A scaffold post turns on a live centre while eight arcs pass 1,200 A through it, and none of that current may cross the centre's two ball bearings. This cup sits between the bearings (type 6205, 52 mm outside, 15 mm wide each, side by side) and a steel block with a bore of 62.06 mm, 40 mm deep from its front face, with a 44 mm relief behind. The front bearing starts 5 mm inside that face; the centre's 25 mm shank ends 3 mm behind the rear bearing. The post is pushed against the centre with 1.9 kN and weighs up to 20 kg; there is spatter and warmth, and six cups are needed a year.

An insulator that also carries 1.9 kN has to be stiff and hold its size, so the cup is phenolic laminate, turned from rod.

It fills the block's bore: 62 mm outside and 40 mm long, with 0.06 mm of room for adhesive. The inside is 52.04 mm, so the bearings slip in and are bonded without squeezing their rings. That leaves a wall of 5 mm all round.

The thrust goes into a 5 mm floor behind the rear bearing. Its opening is 44 mm, which clears the shank and still leaves a ledge under the outer ring. That ring's flat face runs only from about 46 mm to 50 mm, where its corner is rounded, so about 300 mm² carry the thrust. The pressure is 1,900 / 300 = 6 N/mm², easy for laminate.

The bore is 35 mm deep for 30 mm of bearings, so the front one is set back behind insulation. Chamfers of 1 mm lead the cup into the block and the bearings into the cup.

CAD program (FreeCAD, mm):

```python
"""Bearing cup. It insulates the two 6205, so that no weld current crosses them; their outer rings slip in and are bonded.
The back of its floor is on z = 0; its mouth, on z = 40, is flush with the block's front face, which is y = -20 in the sizes below."""

import FreeCAD as App
import Part
from FreeCAD import Vector

TAIL_BLOCK_Y = (-72, -20)
TAIL_BEARING_Y, TAIL_POCKET = -25, (44, 43)  # two 6205
CUP_D = 62
CUP_BORE = 52.04
CUP_FLOOR = 5


def turned(profile):
    """A body of revolution about z from its (radius, z) corners."""
    points = [Vector(r, 0, z) for r, z in profile]
    face = Part.Face(Part.makePolygon(points + points[:1]))
    return face.revolve(Vector(0, 0, 0), Vector(0, 0, 1), 360)


CENTRE_SEAT = TAIL_BLOCK_Y[1] - TAIL_BEARING_Y + 30
CUP_L = CENTRE_SEAT + CUP_FLOOR
CUP = [(TAIL_POCKET[0] / 2, 0), (CUP_D / 2 - 1, 0), (CUP_D / 2, 1), (CUP_D / 2, CUP_L), (CUP_BORE / 2 + 1, CUP_L), (CUP_BORE / 2, CUP_L - 1), (CUP_BORE / 2, CUP_FLOOR), (TAIL_POCKET[0] / 2, CUP_FLOOR)]

result = turned(CUP)
Part.show(result)
```
